Holds a fixed wheel axle in its suspension carrier so that it neither turns nor slides. Datum: the axle's centreline, at the middle of the carrier.
- Axle: 15 mm, with a flat facing down, 6.5 mm below centre, 26 mm long and 7.4 mm wide.
- Motor torque on the axle: 12 N m, either way.
- Aluminium carrier: a pocket open from below, 30 mm along the axle and 39 mm across it, roof 6 mm below centre. The roof can be tapped M5, 12 mm deep, anywhere except the axle's bore and two guide bores that begin 23.5 mm to each side.
- The carrier drops 16 mm and then lands, by this piece, on a rubber buffer 20 mm across. The buffer's top is 32.5 mm below the axle's rest position, straight under it.
- 4,000 a year.

A plate drawn up against the flat does it without play. Its underside must be 32.5 − 16 = 16.5 mm below centre and the flat is at 6.5, so the plate is 10 mm thick. It stops 0.5 mm short of the pocket's roof, so the screws squeeze the axle and not the carrier.

Four M5 screws stand 14 × 26 mm apart. That leaves 3 mm of metal between thread and axle bore, and their 8.5 mm heads pass the buffer by 0.5 mm.

At a modest 3 kN a screw, 12 kN presses on the flat. The axle would need 12,000 × 3.7 mm = 44 N m to rock it, against 12. With the pressure spread over the flat, the plate bends with 6,000 × 11.1 / 417 mm³ = 160 MPa, below the 235 MPa yield of S235. The assembly drawing must therefore hold the screws to 0.2 × 3,000 N × 5 mm = 3 N m: the usual 6 N m for M5 would double the stress to 320 MPa and bend the plate.

At 25 × 38 mm it fits the pocket. It is sawn from drawn flat bar, which needs no milling, drilled 5.5 mm in a jig and zinc-plated.

CAD program (CadQuery, mm):

```python
"""Axle clamp.

The origin is the middle of the face that bears on the axle's flat, 6.5 mm below the axle's centreline. X runs along the axle, and Z points down.
"""

import cadquery as cq

CLAMP_PLATE = (25, 38, 10)
CLAMP_SCREWS = (14, 26)
CLEAR = {3: 3.4, 4: 4.5, 5: 5.5, 6: 6.6}  # ISO 273 clearance holes


result = (
    cq.Workplane("XY")
    .box(*CLAMP_PLATE, centered=(True, True, False))
    .faces(">Z")
    .workplane()
    .rarray(*CLAMP_SCREWS, 2, 2)
    .hole(CLEAR[5])
)
```
